Two of these line the ears of a motorcycle frame's yoke, in which the pivot pin of a side stand sits.

- Ears: 6 mm thick. One has an 11.6 mm round hole, the other an 11.6 × 13.5 mm slot. The same piece serves both, put in from the outer face.
- Pin: 9.5 mm, with a 12.7 mm head that bears on one bushing's outer face and a 0.5 mm radius under the head.
- The pin rocks about 2° when the stand takes weight.
- A barrel turns between the ears and must not rub on the bushing.
- Load: up to 6.8 kN across the bore, at rest.
- Wet, salty, greased yearly.
- Quantity: 60,000 a year, two per stand.

At 60,000 a year a drawn cup beats a turned ring, so I blank a disc of 0.9 mm DC01 steel, draw and restrike it, trim off floor and rim, and zinc plate it.

The bore is 9.7 mm and the shank 11.5 mm. Play of 0.2 mm on the pin and 0.1 mm in the ear lets the pin tilt by the 2° asked for. Over about 5.4 mm of full bore, 6.8 kN gives some 130 MPa, with the ear backing the wall.

The piece is 6.5 mm long over all, so its shank ends 0.4 mm short of the ear's inner face and the barrel runs on the ear. The flange is 17.5 mm across: with the shank at one end of the slot, it still covers the other end by 1 mm. Drawing leaves a 1.1 mm radius at the mouth, which clears the radius under the pin's head.

The part in CadQuery (millimetres):

```python
"""Bushing."""

import math

import cadquery as cq

BUSH_BORE, BUSH_WALL, BUSH_L = 9.7, 0.9, 6.5
BUSH_FLANGE_D, BUSH_R = 17.5, 0.2

bore_r = BUSH_BORE / 2
sleeve_r = bore_r + BUSH_WALL
bend_r = BUSH_R + BUSH_WALL

# both bend radii share one centre
bend_x, bend_z = sleeve_r + BUSH_R, BUSH_WALL + BUSH_R
c45 = math.sqrt(0.5)

bushing = (
    cq.Workplane("XZ")
    .moveTo(bend_x, 0)
    .lineTo(BUSH_FLANGE_D / 2, 0)
    .lineTo(BUSH_FLANGE_D / 2, BUSH_WALL)
    .lineTo(bend_x, BUSH_WALL)
    .threePointArc(
        (bend_x - BUSH_R * c45, bend_z - BUSH_R * c45), (sleeve_r, bend_z)
    )
    .lineTo(sleeve_r, BUSH_L)
    .lineTo(bore_r, BUSH_L)
    .lineTo(bore_r, bend_z)
    .threePointArc(
        (bend_x - bend_r * c45, bend_z - bend_r * c45), (bend_x, 0)
    )
    .close()
    .revolve(360, (0, 0), (0, 1))
)

result = bushing
```
